A vehicle's radio lives in an upright rectangular tube, 107.95 x 152.4 mm outside, and this part closes the tube's open top against rain and dust and carries a 130 g satellite antenna that stands 72 mm high on an M16 stem in the middle. With the tube's top edge as datum, a foam seal needs 4 mm of height above it when squeezed, and one M4 thread sits 11 mm below it in the middle of each of the two walls that are 107.95 mm apart. It must come off for work on the radio, and 100 are made a year.

Rain should run off outside the joint, so the cap is a shallow pan turned upside down over the tube. I fold it from 1.21 mm S235 with four flanges of 22 mm. Less the sheet and the squeezed seal, these overlap the tube by nearly 17 mm.

The inside is 0.5 mm larger than the tube on each side, so the painted cap still slides on. Small reliefs let the corners fold; below them the flanges reach into the corners and nearly close them. Left open, though, the reliefs fail against rain: each is a hole 3.6 mm square that opens upward and reaches 1.1 mm in over the tube's edge, whose corners are rounded to 4 mm, so water falls on the seal there. So I have all four welded shut and ground flush, inside too, before the cap is painted.

One 16.5 mm hole in the middle takes the antenna's stem. Two 4.5 mm holes, one in each of two opposite flanges, meet the M4 threads. The cap is pressed down on its seal while the two screws go in from the side, so no screw pierces the top. The blank is tumbled, because hands hold its edges.

The model, in FreeCAD:

```python
"""Radio cap, lying on its back: z = 0 is the outside of its top, Z points down the tube, and the tube's top edge lies at z = 5.21."""

import FreeCAD as App
import Part
from FreeCAD import Vector

THIN = 1.21
CLEAR = {3: 3.4, 4: 4.5, 6: 6.6, 8: 9, 10: 11, 12: 13, 16: 16.5, 20: 21, 22: 22.5}
GASKET_FITTED = 4
RADIO_BOX = (107.95, 152.4)  # width, height
RADIO_CAP_H = 22
CAP_SCREW_DOWN = 11
SLIP = 0.5


def block(length, width, z0, z1, at=(0, 0)):
    corner = Vector(at[0] - length / 2, at[1] - width / 2, z0)
    return Part.makeBox(length, width, z1 - z0, corner)


def dished(length, width, z0, z1, radius):
    """A block whose lower edges are rounded."""
    part = block(length, width, z0, z1)
    lower = [e for e in part.Edges if abs(e.CenterOfMass.z - z0) < 1e-4]
    return part.makeFillet(radius, lower)


def pan(length, width, height, t):
    """A tray with four flanges, bent at an inner radius of its thickness; its corner reliefs are welded shut and ground flush."""
    relief = 3 * t
    tray = dished(length, width, 0, relief, 2 * t)
    tray = tray.cut(dished(length - 2 * t, width - 2 * t, t, height, t))
    flanges = []
    for s in (1, -1):  # above the reliefs the flanges reach into the corners
        flanges.append(block(t, width - 2 * t - 0.6, relief, height, (s * (length - t) / 2, 0)))
        flanges.append(block(length - 2 * t - 0.6, t, relief, height, (0, s * (width - t) / 2)))
    return tray.multiFuse(flanges).removeSplitter()


def lid_for(length, width, t):
    return length + 2 * (t + SLIP), width + 2 * (t + SLIP)


length, width = lid_for(*RADIO_BOX, THIN)
cap = pan(length, width, RADIO_CAP_H, THIN)
cap = cap.cut(Part.makeCylinder(CLEAR[16] / 2, THIN + 2, Vector(0, 0, -1)))
screw_z = THIN + GASKET_FITTED + CAP_SCREW_DOWN
cap = cap.cut(Part.makeCylinder(CLEAR[4] / 2, length + 2, Vector(-length / 2 - 1, 0, screw_z), Vector(1, 0, 0)))

result = cap
Part.show(result)
```
